The beam of a gantry is a rectangular steel tube that stands on two feet. Without support inside, its thin walls would take the foot's load in bending. This part supports them.

Requirements:
- Tube: S235, outside 220 wide x 200 high, wall 6, inside corner radius 6. The bore is as rolled.
- It stands 149 mm in from the tube's open end, above the foot and 10 mm from the foot's inner edge. The foot is 180 mm wide, from flush with the tube's rear side to 40 mm short of its front. A bulkhead closes that end later.
- One foot passes up to 4 kN upward. Take it all on this part.
- Nothing runs through the tube here.
- The gantry's mass is limited.
- 240 a year, two per gantry.

The job is to carry 4 kN from the tube's floor to its side walls. A flat frame does this: 6 mm S235, the same thickness as the tube, laser-cut and welded in.

The bore is 208 x 188 mm. The rib is 205 x 185 mm, with 12 mm corners. It stands on the floor, directly over the foot, so the load enters by contact. The play is 1.5 mm at each side and 3 mm at the top, for the raw bore: EN 10219 lets this tube be 1.3 mm narrow and 1.6 mm low, and its wall 0.5 mm thicker, which leaves 205.7 x 185.4 mm. With a play of only 1 mm in width and height, the rib would be 1.3 mm too wide and 1.6 mm too high for that tube. The corners have the tube's outside radius, so they also clear an inside corner that is rounder than 6 mm.

A wall that bows inward, or the bead of the tube's weld seam, can take more than this play. So try each rib in its tube before welding. Where it binds, grind off the bead, or the rib's side or top. The side welds bridge the play, up to 2.7 mm a side in the widest tube, so make their legs longer by the gap. The top needs no weld, since the load leaves by the sides.

A window of 150 x 130 mm with 35 mm corners saves about 0.9 kg. The uprights left beside it are 27.5 mm wide, and their middles are 177.5 mm apart. The foot's middle lies 20 mm behind the tube's, so the rear upright takes more than half: 4,000 x (177.5 / 2 + 20) / 177.5 = 2,450 N. That gives 2,450 / (27.5 x 6) = 15 MPa.

The bar left below it is 29 mm high and works harder, in bending. With the load spread over the window's 150 mm, and the bar's ends taken as free to turn, the moment is 4,000 x 150 / 8 = 75,000 N mm. The section modulus is 6 x 29² / 6 = 841 mm³, so the stress is 89 MPa. S235 yields at 235 MPa.

The part in CadQuery (millimetres):

```python
"""Rib, drawn flat: x runs across the tube, y up, and z toward the tube's open end.
The origin is on the tube's centre line, 94 mm above its floor."""

import cadquery as cq

BEAM_W = 220
BEAM_H = 200
BEAM_R = 12
WALL = 6  # of the tube
BULKHEAD_PLAY, BULKHEAD_WINDOW = 1.5, (150, 130, 35)  # the play lets it into the smallest bore, 205.7 x 185.4
RIB_T = 6


def bulkhead_outline():
    """It stands on the tube's floor, with play at its sides and top for the raw bore."""
    width = BEAM_W - 2 * (WALL + BULKHEAD_PLAY)
    height = BEAM_H - 2 * (WALL + BULKHEAD_PLAY)
    window_w, window_h, window_r = BULKHEAD_WINDOW
    window = cq.Sketch().rect(window_w, window_h).vertices().fillet(window_r).reset()
    return (
        cq.Sketch()
        .push([(0, -BULKHEAD_PLAY)])
        .rect(width, height)
        .reset()
        .vertices()
        .fillet(BEAM_R)  # clears the tube's inside corners
        .reset()
        .face(window, mode="s")
    )


outline = bulkhead_outline()
thickness = RIB_T

result = cq.Workplane("XY").placeSketch(outline).extrude(thickness)
```
